Design one electrode of a variable vacuum capacitor. Two identical ones stand on facing plates and mesh without touching, the second turned by half a turn. We need 4,000 a year, and there is no money for a forming tool per diameter.

At full mesh the plate faces are 15 mm apart, and the electrodes must give at least 1,000 pF. Keep 2 mm between each electrode and the opposite plate. The plates then draw apart by 18.75 mm along the axis. Each plate can have a groove 0.5 deep to braze the electrode in. Stay between 9 and 28 mm from the axis.

The pair must pass 5 kV peak. Allow 20 kV/mm, and 0.05 mm of sideways error. It works in high vacuum, after a bake at 400 °C.

5 kV at 20 kV/mm needs 0.25 mm, and the sideways error makes that 0.3, so the gap is 0.3, with nothing to spare. A long strip rolled into a spiral fills the space from one cut blank, with no tool per diameter. Oxygen-free copper is clean in vacuum and soft enough to roll.

The strip is 0.3 thick and 13.5 high: 0.5 in the groove and 13 above it, which leaves 2 to the opposite plate and an overlap of 11. It has 14 turns, from about 10 to 27 mm radius. The facing area of the pair is about 35,000 mm², so 8.85e-12 × 0.035 / 0.0003 = 1,030 pF.

It is made of half circles about two centres 0.6 apart, each 0.6 larger in radius than the last. Turned by half a turn, its twin then lies midway between its turns, with the same gap all along. The cut edges are lapped and electropolished, since burrs start arcs.

The part in OpenSCAD (millimetres):

```openscad
// Spiral electrode.

$fn = 180;

STRIP_T = 0.3;
GAP = 0.3;
OVERLAP = 11;
TIP_GAP = 2;
SPIRAL_R = 10.5;
HALF_TURNS = 28;
SPIRAL_STEP = STRIP_T + GAP;
SPIRAL_END = SPIRAL_R + (HALF_TURNS - 0.5) * SPIRAL_STEP;
GROOVE_DEPTH = 0.5;
STRIP_H = GROOVE_DEPTH + OVERLAP + TIP_GAP;

// Points along one face of the strip, from the inner end to the outer end.
function spiral(face, steps = $fn / 2) = [
    for (n = [0 : HALF_TURNS - 1], i = [0 : steps - 1])
        let (r = SPIRAL_R + n * SPIRAL_STEP + face, a = 180 * (n % 2 + i / steps))
            [(n % 2 - 0.5) * SPIRAL_STEP + r * cos(a), r * sin(a)],
    [SPIRAL_END + face, 0]
];

function reversed(points) = [for (i = [len(points) - 1 : -1 : 0]) points[i]];

// Half turns about two centres, so that the gap to its twin is the same all along; measured from the strip's inner face.
module spiral_band(inner, outer) {
    polygon(concat(spiral(outer), reversed(spiral(inner))));
}

linear_extrude(height = STRIP_H)
    spiral_band(0, STRIP_T);  // its edges are lapped, and rounded by electropolishing
```
